We need the plate that ties together the two sides of a small tracked rover and forms the floor of its battery box. Ten a year, in humid greenhouses.

Datum: x forward and y across from the rover's middle. Each side has a flange under the plate, x -74 to 82, y ±53 to ±74, with M3 holes at x -62, -23, -9 and 63, y ±59. The box covers x -92 to 32, y ±45; its M3 screws come from above at x -87 and 27, y ±40. The battery, 68 x 56 mm and centred at x -12, must drop out downward, and its plug reaches back to x -76. A cover closes that way from below, with M3 screws at x -42 and 2, y ±36.5. Two M3 board pillars stand at (58, ±36).

The plate carries 50 N. Keep inside y ±85 and x ±110.

This is a flat part full of holes, so it is laser-cut from 2 mm 5052 and anodised against the damp.

The opening is 98.6 x 57.2 mm: the battery's width plus 0.6 mm a side, carried back to x -76 so that the plug passes too. Ahead of it, 59 mm of plate still spans the flanges. With 50 N in the middle of the 106 mm between them, that strip sees 1325 / 39.6 = 33 MPa, so 2 mm is enough.

The plate is 152 mm wide over the flanges and 134 mm at its ends. Holes over the flanges and pillars are 3.4 mm, for M3 screws with nuts. Loose nuts for the cover would lie out of reach inside the box, and those for the box would be awkward to hold between the rover's sides, so these holes are 4.2 mm and take clinch nuts. Two slots and two 5 mm holes lie near the front.

CAD program (CadQuery, mm):

```python
"""Top plate."""

import cadquery as cq

SIDES = (-1, 1)  # the sign of y; sizes across the rover count from its middle
CLEAR_M3 = 3.4
SHEET = 2
FLANGE_REAR = -74
FLANGE_FRONT = 82
TOP_REAR, TOP_FRONT, TOP_HALF, TOP_END_HALF = -93, 96, 76, 67
TOP_SLOT, TOP_SLOT_LENGTH, TOP_SLOT_WIDTH, TOP_EYE, TOP_EYE_D = (84, 58), 16, 4, (47, 53), 5
CLINCH_HOLE = 4.2  # clinch nut M3
FRAME_SCREW_Y, FRAME_SCREW_XS = 59, (-62, 63)
BOX_REAR = -92
BOX_FRONT = 32
BOX_HALF = 45
BOX_CORNER = 5
BOX_SCREWS = [(x, side * (BOX_HALF - BOX_CORNER)) for x in (BOX_REAR + BOX_CORNER, BOX_FRONT - BOX_CORNER) for side in SIDES]
BATTERY, BATTERY_X, BATTERY_PLAY = (68, 56, 38), -12, 0.6  # six 18650 cells
WELL = (BATTERY[0] + 2 * BATTERY_PLAY, BATTERY[1] + 2 * BATTERY_PLAY)
HATCH_REAR = -76
HATCH_FRONT = BATTERY_X + WELL[0] / 2
HATCH_SCREW_XS = (-42, 2)
HATCH_SCREW_Y = 36.5
DRIVER_X = 58
DRIVER_POSTS = [(DRIVER_X, side * 36) for side in SIDES]
ARM_PIVOT = (-16, 129)
BRACKET_SCREW_XS = (ARM_PIVOT[0] - 7, ARM_PIVOT[0] + 7)
HATCH_SCREWS = [(x, side * HATCH_SCREW_Y) for x in HATCH_SCREW_XS for side in SIDES]


def rounded_sheet(rear, front, width, radius):
    return (
        cq.Workplane("XY")
        .moveTo((rear + front) / 2, 0)
        .rect(front - rear, width)
        .extrude(-SHEET)
        .edges("|Z")
        .fillet(radius)
    )


plate = (
    rounded_sheet(TOP_REAR, TOP_FRONT, 2 * TOP_END_HALF, 4)
    .union(rounded_sheet(FLANGE_REAR, FLANGE_FRONT, 2 * TOP_HALF, 2))
    .cut(rounded_sheet(HATCH_REAR, HATCH_FRONT, WELL[1], 1))
)
plate = (
    cq.Workplane("XY")
    .add(plate.val())
    .pushPoints([(TOP_SLOT[0], side * TOP_SLOT[1]) for side in SIDES])
    .slot2D(TOP_SLOT_LENGTH, TOP_SLOT_WIDTH)
    .cutBlind(-SHEET)
    .pushPoints([(x, side * FRAME_SCREW_Y) for x in (*FRAME_SCREW_XS, *BRACKET_SCREW_XS) for side in SIDES] + DRIVER_POSTS)
    .hole(CLEAR_M3)
    .pushPoints([(TOP_EYE[0], side * TOP_EYE[1]) for side in SIDES])
    .hole(TOP_EYE_D)
    .pushPoints(BOX_SCREWS + HATCH_SCREWS)
    .hole(CLINCH_HOLE)
)

result = plate
```
